This frame holds the filter cloth of a pool robot over its dirt well. Water rises through it at 9.6 m³/h; when the cloth clogs, the pump lifts it with about 2 kPa. Owners pull it out by hand and rinse it.

Datum: top of the well's wall, at the middle of the robot. The wall is 262 x 182 mm outside and 2.2 mm thick at its top. The tray's sides stand 100 mm from the centreline at the ends and 115 near x ±58; between those, behind each latch, they bend in to between 103 and 111. The cloth is 0.3 mm thick polyester with 0.18 mm openings.

Above it, shell walls end 6.5 mm up: along y ±94 to ±96 for x within ±66, turning outward there, and as ribs at x ±123 from y ±50 outward. The pump case's underside is 28.5 mm up at the middle, the ducts' 23.4 mm up at x ±123. Make 40,000 a year.

Two kPa on a 250 x 180 mm cloth is about 90 N upward, so the frame must be held down from above. I raise ribs to 6.45 mm exactly under the shell's walls and end ribs, which leaves 0.05 mm.

The cloth is split into twelve cells of roughly 55 x 52 mm, so no span is long. Together they leave about 350 cm² open, and the water passes at some 0.08 m/s.

Moulding PP straight onto the cloth seals its edge without glue, and PP takes chlorine and rinsing well. The plate is 2.8 mm thick. A skirt, 5 mm deep and 2 mm thick, laps the outside of the well's wall. It replaces a gasket, at the price of a gap near 0.4 mm that fine sand may find.

Three upright tabs, 32 mm wide, give fingers a grip. They end 0.1 mm under the case and ducts, which therefore hold the frame down as well.

The part in CadQuery (millimetres):

```python
"""Filter frame."""

import math
import cadquery as cq

LENGTH = 420
SKIN = 3.4
SEAM_Z = 64  # shell on tray
SIDE_Y = 104  # side wall at the seam, beside the wheels
CORNER = (10, 24)  # chamfer at the four corners, along and across
JET_Z = 113  # pump and nozzle axis
SIGNS = (-1, 1)
SEAM_ROWS = [  # x, y
    (0, 127),
    (20, 126.5),
    (35, 125),
    (45, 123.5),
    (55, 121),
    (65, 116),
    (75, 109.5),
    (85, 105),
    (95, SIDE_Y),
    (110, SIDE_Y),
    (130, SIDE_Y),
    (150, SIDE_Y),
]
PARTITION_X = 66
PARTITION_Y = 94
PRESSER_X = 123
FLOOR_Z = 10
ARCH_HALF = (58.5, 55)
BAY_Y = (113.5, 104)
BULKHEAD_X, BULKHEAD_Y, FILTER_Z = 130, 90, 57.5  # the walls round the dirt, which the filter lies on
CASE_Z = 86
DUCT_R = 31.7


def tan(degrees):
    return math.tan(math.radians(degrees))


def block(x0, x1, y0, y1, z0, z1, radius=0.0, draft=1.0):
    """A rib, pad or pocket with its root at z0."""
    sketch = cq.Sketch().rect(abs(x1 - x0), abs(y1 - y0))
    if radius:
        sketch = sketch.vertices().fillet(radius).reset()
    body = cq.Workplane("XY").placeSketch(sketch).extrude(abs(z1 - z0), taper=draft)
    if z1 < z0:
        body = body.mirror("XY")
    return body.translate(((x0 + x1) / 2, (y0 + y1) / 2, z0))


def seam_y(x):
    """The seam at any x, on a curve that passes through the rows and never overshoots them."""
    k = sum(r[0] <= abs(x) for r in SEAM_ROWS) - 1

    def rate(i):
        return (SEAM_ROWS[i + 1][1] - SEAM_ROWS[i][1]) / (SEAM_ROWS[i + 1][0] - SEAM_ROWS[i][0])

    def slope(i):
        if i == 0:
            return 0
        p, q = rate(i - 1), rate(i)
        return 2 * p * q / (p + q) if p * q > 0 else 0

    a, b = SEAM_ROWS[k], SEAM_ROWS[k + 1]
    h = b[0] - a[0]
    t = (abs(x) - a[0]) / h
    return (
        (1 + 2 * t) * (1 - t) ** 2 * a[1]
        + t * (1 - t) ** 2 * h * slope(k)
        + t * t * (3 - 2 * t) * b[1]
        + t * t * (t - 1) * h * slope(k + 1)
    )


def seam_plan(z, inset):
    """The seam's outline, drawn in by an inset."""
    curve = []
    for x in range(0, 113, 8):
        slope = (seam_y(x + 1) - seam_y(x - 1)) / 2
        curve.append((x, seam_y(x) - inset * math.hypot(1, slope)))
    end, side = LENGTH / 2 - inset, SIDE_Y - inset
    corner = [(end - CORNER[0] + 0.3 * inset, side), (end, side - CORNER[1] + 0.8 * inset)]
    plan = cq.Workplane("XY", origin=(0, 0, z))
    for s in SIGNS:
        plan = plan.spline(
            [(-s * x, s * y) for x, y in reversed(curve[1:])] + [(s * x, s * y) for x, y in curve]
        ).polyline(
            [(s * x, s * y) for x, y in (curve[-1], *corner)]
            + [(s * x, -s * y) for x, y in (*corner[::-1], curve[-1])]
        )
    return plan.wire().val()


def tray_blank(depth):
    """The seam's outline carried down to the floor with 3 degrees of draft."""
    sections = [seam_plan(z, depth + (SEAM_Z - z) * tan(3)) for z in (FLOOR_Z + depth, SEAM_Z + depth)]
    return cq.Workplane(obj=cq.Solid.makeLoft(sections, True))


def latch_bay(depth):
    """The hollow between the legs under one latch."""
    sections = []
    for z, half, out in ((FLOOR_Z - 2, ARCH_HALF[0] + 1, 0), (SEAM_Z + 8, ARCH_HALF[1] - 2, 1.8)):
        half, middle, side = half + depth, BAY_Y[0] + out - depth, BAY_Y[1] + 2.2 * out - 1.3 * depth
        sections.append(
            cq.Workplane("XY", origin=(0, 0, z))
            .moveTo(-half, side)
            .threePointArc((0, middle), (half, side))
            .lineTo(half, 140)
            .lineTo(-half, 140)
            .close()
            .val()
        )
    return cq.Workplane(obj=cq.Solid.makeLoft(sections, True))


def tub(depth):
    """The room that lies a wall's depth inside the tray, at the height of the filter."""
    bay = latch_bay(depth)
    return tray_blank(depth).cut(bay).cut(bay.rotate((0, 0, 0), (0, 0, 1), 180))


MESH, FRAME_T, FILTER_CELLS = (2 * PRESSER_X + 4, 180, 0.3), 2.8, (4, 3)
FRAME_HALF, FRAME_SKIRT = BULKHEAD_X + 4, (5, 2)  # its skirt laps the outside of the well's wall: depth, thickness


def make_filter_mesh():
    return cq.Workplane("XY").rect(*MESH[:2]).extrude(MESH[2]).edges("|Z").fillet(5)


def filter_moulding():
    """The frame before the mesh takes its place in it; the mesh lies on z = 0."""
    top, rim = FRAME_T, SEAM_Z - FILTER_Z - 0.05
    nx, ny = FILTER_CELLS
    px, py = (MESH[0] - 4) / nx, (MESH[1] - 4) / ny
    x, y, (deep, lap) = BULKHEAD_X + 1.5, BULKHEAD_Y + 1.5, FRAME_SKIRT
    skirt = block(-x - lap, x + lap, -y - lap, y + lap, 0, -deep, 6 + lap).cut(
        block(-x - 0.1, x + 0.1, -y - 0.1, y + 0.1, -deep - 1, 0, 6)
    )
    frame = (
        tub(SKIN + 0.7)
        .translate((0, 0, -FILTER_Z))
        .intersect(block(-FRAME_HALF, FRAME_HALF, -125, 125, top, 0))
        .union(skirt)
    )
    for i in (-2, -1, 0, 1, 2):
        frame = frame.union(
            block(px * i - 1.1, px * i + 1.1, -PARTITION_Y - 1, PARTITION_Y + 1, top - 0.5, rim - 0.5 * (abs(i) < 2))
        )
    for j in (-0.5, 0.5):
        frame = frame.union(block(-2 * px, 2 * px, py * j - 1.1, py * j + 1.1, top - 0.5, rim - 0.5))
    for s in SIGNS:  # the shell's partitions press on these, and its four ribs on the end ones
        frame = frame.union(
            block(-2 * px - 1.1, 2 * px + 1.1, s * (PARTITION_Y - 0.2), s * (PARTITION_Y + 2.2), top - 0.5, rim)
        )
        for sx in SIGNS:
            frame = frame.union(
                block(sx * (PARTITION_X - 2.2), sx * (PARTITION_X + 0.2), s * (PARTITION_Y + 1), s * 108.5, top - 0.5, rim)
            )
    # grips; ducts and case keep them down
    for at, under in ((-2 * px, JET_Z - DUCT_R - 0.4), (0, CASE_Z), (2 * px, JET_Z - DUCT_R - 0.4)):
        frame = frame.union(block(at - 1.3, at + 1.3, -16, 16, top - 0.5, under - FILTER_Z - 0.1))
    cells = [(px * (i - (nx - 1) / 2), py * (j - (ny - 1) / 2)) for i in range(nx) for j in range(ny)]
    for u, v in cells:
        frame = frame.cut(
            block(u - px / 2 + 3, u + px / 2 - 3, v - py / 2 + 3, v + py / 2 - 3, top + 0.5, -0.5, 4, 2)
        )
    return frame


result = filter_moulding().cut(make_filter_mesh())
```
